The last wheel of a microscope's fine focus train turns the pinion that lifts the stage. Heights are in mm along the pinion's axis, from the end face of the fixed sleeve it runs in.

- Mesh with a steel gear of 13 teeth, module 0.4, 20°, profile shift +0.3. Its axis is 10.8 mm away and its teeth stand from 0.2 to 3.5.
- Turn once for at least three turns of that gear.
- Fit the pinion's end, 5.43 mm in diameter and ending at 3.2, and drive it through a round key 1.5 mm thick and 3 mm long, centred 2.7 mm from the axis.
- Stay between the sleeve at 0 and the next gear at 3.3.
- Pass 700 N mm, reached when the coarse knob is forced against its end stop.
- Run greased at 5 to 40 °C.
- Make 20,000 a year.

The axis distance settles the teeth: 2 x 10.8/0.4 = 54 in all, less the mate's 13, leaves 41. That gives a reduction of 3.15. A profile shift of -0.3 balances the mate's +0.3 and keeps the distance.

At the stop the teeth carry 700/8.2 = 85 N. With a form factor of about 0.35 that is 85/(3 x 0.4 x 0.35) = 200 MPa at the root, so I chose an alloy steel. The wheel is 3 mm thick, which fills the room but for 0.2 mm below and 0.1 mm above.

The bore is reamed to 5.46 mm, 0.03 mm over the pinion, so that the wheel runs true. Its keyway is 1.52 mm wide, reaches 3.5 mm from the axis and goes right through, as a broach needs. The key is round and the keyway's wall is flat, so the key's 700/2.7 = 260 N presses on a line 3 mm long, with a peak of about 2,060 MPa by Hertz's formula. That flattens the key a little: even a soft steel one, which flows at about 1,000 MPa, beds in on a strip 260/(3 x 1000) = 0.09 mm wide. This takes only about 0.001 mm off its side, so the key holds.

A plain disc with teeth on its rim is quickly turned and hobbed.

The part in FreeCAD (millimetres):

```python
"""Output wheel. The end face of the sleeve is at z = 30.5."""

import FreeCAD as App
import Part
from FreeCAD import Vector
from math import acos, cos, degrees, pi, radians, sin, tan

PLAY = 0.05
BACKLASH = 0.05
LARGE = (0.4, 41, -0.3)  # module, teeth, shift
OUTPUT_WHEEL = (30.7, 33.7, 5.46)  # start, end, bore
KEY_D, KEY_R = 1.5, 2.7  # round key between the pinion and this wheel: diameter, distance from the axis


def polar(r, angle, z=0):
    return Vector(r * cos(radians(angle)), r * sin(radians(angle)), z)


def toothed(gear, start, end):
    """An involute spur gear of 20 degrees, with a tooth on +x."""
    m, n, shift = gear
    involute = lambda a: tan(a) - a
    base, root, tip = m * n / 2 * cos(radians(20)), m * (n / 2 + shift - 1.25), m * (n / 2 + shift + 1)
    at_base = (pi / 2 + 2 * shift * tan(radians(20)) - BACKLASH / m) / n + involute(radians(20))
    low = max(base, root)
    flank = [(r, degrees(at_base - involute(acos(base / r)))) for r in (low, (low + tip) / 2, tip)]
    edges = []
    for k in range(n):
        turn = 360 * k / n
        rising = [polar(r, turn - half, start) for r, half in flank]
        falling = [polar(r, turn + half, start) for r, half in reversed(flank)]
        foot = polar(root, turn - flank[0][1], start)
        heel = polar(root, turn + flank[0][1], start)
        next_foot = polar(root, turn + 360 / n - flank[0][1], start)
        if root < low:
            edges.append(Part.makeLine(foot, rising[0]))
        edges.append(Part.Arc(*rising).toShape())
        edges.append(Part.makeLine(rising[-1], falling[0]))
        edges.append(Part.Arc(*falling).toShape())
        if root < low:
            edges.append(Part.makeLine(falling[-1], heel))
        edges.append(Part.makeLine(heel, next_foot))
    return Part.Face(Part.Wire(edges)).extrude(Vector(0, 0, end - start))


start, end, bore = OUTPUT_WHEEL
wheel = toothed(LARGE, start, end)
wheel = wheel.cut(Part.makeCylinder(bore / 2, end - start + 2, Vector(0, 0, start - 1)))
keyway = Part.makeBox(KEY_R + KEY_D / 2 + PLAY, KEY_D + 0.02, 5, Vector(0, -KEY_D / 2 - 0.01, 30))

result = wheel.cut(keyway)
Part.show(result)
```
